Four of these run from front to back in the bottom of a welded cabinet frame; that makes 600 a year. Each fits between two long rails whose facing sides are 668 mm apart. Call the front one y = 0.

Posts and castor plates rest on both kinds of rail, so the top must lie at 140 mm above the floor and the underside at 100. A post stands on each of the four, centred at y = 51, and brings down up to 1 kN from the arm and deck above. The outer two also have castor plates welded underneath, centred at y = 21 and y = 626 and 10 mm from the rail's middle line, toward the middle of the cabinet, with up to 2 kN each. All joints are MAG fillets, and the frame is powder coated afterwards. It stands indoors.

The levels ask for a section 40 mm high that welds squarely to its neighbours. A square tube 40 × 40 × 2 in S235, sawn to 668 mm, does it with no other work: there are no holes and no bends.

The rear castor is the load to check. With 2 kN at 42 mm from the back end, the bending moment is 2,000 × 42 × 626 / 668 = 79 N m. The section's modulus is about 3,500 mm³, so the stress is 23 MPa. As the plate sits 10 mm off the rail's middle line, the castor also twists the rail by 20 N m, but in a closed tube that is under 4 MPa of shear. The post's 1 kN, 51 mm from the front end, gives only 47 N m.

So strength would allow a thinner wall. I keep 2 mm because MAG fillets go on it without burning through. The rounded corners, 4 mm outside, leave flats 32 mm wide for post and plate.

The part in CadQuery (millimetres):

```python
"""Floor rail. It lies along x, centred on the origin: its front end, the brief's y = 0, is at x = -334, and z = 0 is 120 above the floor."""

import cadquery as cq

SHEET = 1.5
TUBE, TUBE_WALL, TUBE_CORNER = 40, 2, 4  # the frame
CABINET_BACK, CABINET_TRIM_FRONT = 360, -395
TRIM_PLAY = 2.5  # between the welded frame and the end trims, all round
FRAME_FRONT = CABINET_TRIM_FRONT + SHEET + TRIM_PLAY
FRAME_BACK = CABINET_BACK - 2 * SHEET

FRONT_Y = FRAME_FRONT + TUBE / 2
BACK_Y = FRAME_BACK - TUBE / 2

long = BACK_Y - FRONT_Y - TUBE
bore = (
    cq.Workplane("XY")
    .box(long, TUBE - 2 * TUBE_WALL, TUBE - 2 * TUBE_WALL)
    .edges("|X")
    .fillet(TUBE_CORNER - TUBE_WALL)
)
result = (
    cq.Workplane("XY")
    .box(long, TUBE, TUBE)
    .edges("|X")
    .fillet(TUBE_CORNER)
    .cut(bore)
)
```
